Job: the fixed centre of an indexing table. It carries a still plate above the turning tooling, and holds the table down through a bearing. Heights are from the top of the housing's column.

- Column: 70 mm across, 35 mm cable bore, recess 44 mm across and 5 mm deep, eight M6 threads 18 mm deep on a 55 mm circle.
- Hold-down bearing 75/100 and its washer lie around the centre, from 8 to 19 mm high; both are carried in on this part.
- A 90 mm lip seal runs at 24 to 32 mm.
- The tooling plate, bore 120 mm, turns up to 45 mm high.
- Still plate: 100 mm across, eight M6 on a 55 mm circle.
- Oil must not pass the column joint; O-ring 64 × 2.
- Pull from the bearing: up to 16.9 kN, 44 mm off the axis.
- 400 a year.

Everything here is round about one axis, so I turn it in one piece from C45 bar and grind its face, rim and seal land.

From the bottom up there is a 4 mm spigot in the column, a 74.96 mm pilot that carries bearing and washer, a 90 mm neck whose lower face presses on the washer at 19 mm, and a 100 mm disc. The disc's face stands 52 mm high, 7 mm above the tooling.

Eight M6 × 60 screws go down from the top and bite 16 mm into the column. The off-centre pull loads the worst one with 16.9/8 + 16.9 × 44/(4 × 27.5) = 8.9 kN, so they must be high-tensile.

Still plate and column share the 55 mm circle, so the plate's threads sit between the sunk screw heads, with 2.2 mm of steel between. The O-ring groove lies outside the screws, so no oil reaches their holes.

CAD program (FreeCAD, mm):

```python
"""Centring flange. The part's z = 0 is the disc's face, and the column's top is at z = -52.
HEIGHT and the names that end in _Z count from the housing's base, 130 mm below the column's top."""

from math import cos, hypot, radians, sin

import FreeCAD as App
import Part
from FreeCAD import Vector

HEIGHT = 150
BORE = 35
RUN = 0.04
COUNTER = (75, 100, 6)
NECK_SEAL = (90, 110, 8)
FLANGE_ORING = 64
ORING_CORD = 2
GROOVE_W = 2.65
GROOVE_DEPTH = 1.55
RECESS = 12
FLANGE_D, FLANGE_T, FLANGE_Z, FLANGE_R, FLANGE_SUNK, FLANGE_TAP = 100, 14, 182, 27.5, 8, 12
COLUMN_Z = 130
SPIGOT_D = 44
SPIGOT_L = 4
WASHER_T = 5
RECESS_Z = HEIGHT - RECESS
WASHER_Z = RECESS_Z + COUNTER[2]
SCREWS = {4: (0.7, 4.5, 7, 8), 5: (0.8, 5.5, 8.5, 10), 6: (1, 6.6, 10, 11), 8: (1.25, 9, 13, 15), 10: (1.5, 11, 16, 18)}


def circle_of(radius, count, start=0):
    return [(radius * cos(radians(start + 360 * k / count)), radius * sin(radians(start + 360 * k / count))) for k in range(count)]


def chamfered(points):
    """The corners (r, z) of a turned outline; a third number is the chamfer at that corner."""
    out = []
    for before, (r, z, *size), after in zip(points[-1:] + points, points, points[1:] + points[:1]):
        for u, v, *_ in (before, after) if size else ():
            share = size[0] / hypot(u - r, v - z)
            out.append((r + (u - r) * share, z + (v - z) * share))
        out += [] if size else [(r, z)]
    return out


def section(points):
    corners = [Vector(r, 0, z) for r, z in chamfered(points)]
    return Part.Face(Part.makePolygon(corners + corners[:1]))


def holes(shape, places, d, depth):
    return shape.cut([Part.makeCylinder(d / 2, depth, Vector(x, y, -depth)) for x, y in places])


def threads(shape, places, size, depth):
    """Blind threads, drilled three pitches deeper."""
    pitch = SCREWS[size][0]
    shape = holes(shape, places, size, depth)
    return holes(shape, places, size - pitch, depth + 3 * pitch)


def screw_seats(shape, places, size, depth, sunk):
    shape = holes(shape, places, SCREWS[size][1], depth)
    return holes(shape, places, SCREWS[size][3], sunk)


FLANGE_HOLES, FLANGE_THREADS = circle_of(FLANGE_R, 8, 22.5), circle_of(FLANGE_R, 8)
FLANGE_OUTLINE = [(r, z - FLANGE_Z, *edge) for r, z, *edge in [
    (BORE / 2, FLANGE_Z, 1), (FLANGE_D / 2, FLANGE_Z, 0.5), (FLANGE_D / 2, FLANGE_Z - FLANGE_T, 0.5), (NECK_SEAL[0] / 2, FLANGE_Z - FLANGE_T),
    (NECK_SEAL[0] / 2, WASHER_Z + WASHER_T, 1), ((COUNTER[0] - RUN) / 2, WASHER_Z + WASHER_T), ((COUNTER[0] - RUN) / 2, COLUMN_Z, 0.5),
    ((SPIGOT_D - RUN) / 2, COLUMN_Z), ((SPIGOT_D - RUN) / 2, COLUMN_Z - SPIGOT_L, 0.5), (BORE / 2, COLUMN_Z - SPIGOT_L, 0.5)]]
FLANGE_GROOVE_R = (FLANGE_ORING + ORING_CORD) / 2

flange = section(FLANGE_OUTLINE).revolve(Vector(0, 0, 0), Vector(0, 0, 1), 360)

# its O-ring lies outside the screws
groove_base = Vector(0, 0, COLUMN_Z - FLANGE_Z - GROOVE_DEPTH)
groove = Part.makeCylinder(FLANGE_GROOVE_R + GROOVE_W / 2, 2 * GROOVE_DEPTH, groove_base)
groove = groove.cut(Part.makeCylinder(FLANGE_GROOVE_R - GROOVE_W / 2, 2 * GROOVE_DEPTH, groove_base))
flange = flange.cut(groove)

flange = screw_seats(flange, FLANGE_HOLES, 6, FLANGE_Z - COLUMN_Z, FLANGE_SUNK)
flange = threads(flange, FLANGE_THREADS, 6, FLANGE_TAP)

result = flange
Part.show(result)
```
